Four of these carry the liquid tank of a mist-disinfection robot above its mist unit. They stand upright on a 4 mm steel plate, at the corners of a 296 mm square, and the tank's 2.5 mm shelf lies on them 194.5 mm above the plate; both sheets have 6.6 mm holes at each corner. Tank, shelf and liquid weigh 19 kg, and a collision can push them sideways with their own weight, 190 N over the four. The shelf may then sway by 1 mm at most, because a valve under the tank sits in a grommet below. The air is damp with mild disinfectant, the shelf comes off for service, and 4,000 are needed a year.

Sway decides the diameter. Each post takes 190/4 = 47 N at its top. Taken as a cantilever, a 16 mm aluminium bar moves 47 × 194.5³ / (3 × 69,000 × 3,217) = 0.5 mm. A 10 mm bar would move over 3 mm.

Stress is small. At the threaded foot, a ring of 16 over 6 mm, it is 9,100 N mm / 394 mm³ = 23 MPa.

I choose 6061-T6 because it needs no plating in damp air. The post is plain bar, faced to length and tapped M6 at both ends, so a lathe does all of it. The threads are 18 mm deep, three diameters, since the upper screws are undone in service and aluminium threads wear. Small chamfers break the edges, and the full end faces keep the shelf square.

The part in build123d (millimetres):

```python
"""Tank post."""

import math
from build123d import *

BELT_Z = 328
COLUMN_D = 16
LEAD_IN = 0.5
G_HALF, G_QUARTER = 20.96, 13.16  # pipe threads G1/2 and G1/4
TANK_Z = 525
TANK_SHELF_T = 2.5
TANK_POST_L = TANK_Z - TANK_SHELF_T - BELT_Z
PITCH = {2: 0.4, 3: 0.5, 4: 0.7, 5: 0.8, 6: 1, 22: 1.5, G_QUARTER: 1.337, G_HALF: 1.814}  # of threads
RUN_ON = 3  # a blind hole is drilled so many pitches past its thread
UP = (Align.CENTER, Align.CENTER, Align.MIN)
CUT = Mode.SUBTRACT


def tan(degrees):
    return math.tan(math.radians(degrees))


def post(d, z0, z1, draft=0, mode=Mode.ADD):
    """A round boss or hole at each current place: d across at z0, and narrowing by its draft towards z1."""
    ends = (d / 2, d / 2 - abs(z1 - z0) * tan(draft))
    with Locations((0, 0, min(z0, z1))):
        if draft:
            Cone(*(ends if z1 > z0 else ends[::-1]), abs(z1 - z0), align=UP, mode=mode)
        else:
            Cylinder(d / 2, abs(z1 - z0), align=UP, mode=mode)


def tapped(d, z0, z1):
    """A blind metric thread, open at z0."""
    post(d, z0, z1, mode=CUT)
    post(d - PITCH[d], z0, z1 + math.copysign(RUN_ON * PITCH[d], z1 - z0), mode=CUT)


def spacer(d, length, thread):
    """A round bar, tapped three diameters deep at both ends."""
    with BuildPart() as bar:
        post(d, 0, length)
        chamfer(bar.edges().filter_by(GeomType.CIRCLE), LEAD_IN)
        tapped(thread, 0, 3 * thread)
        tapped(thread, length, length - 3 * thread)
    return bar.part


TANK_POST = (COLUMN_D, TANK_POST_L, 6)

result = spacer(*TANK_POST)
```
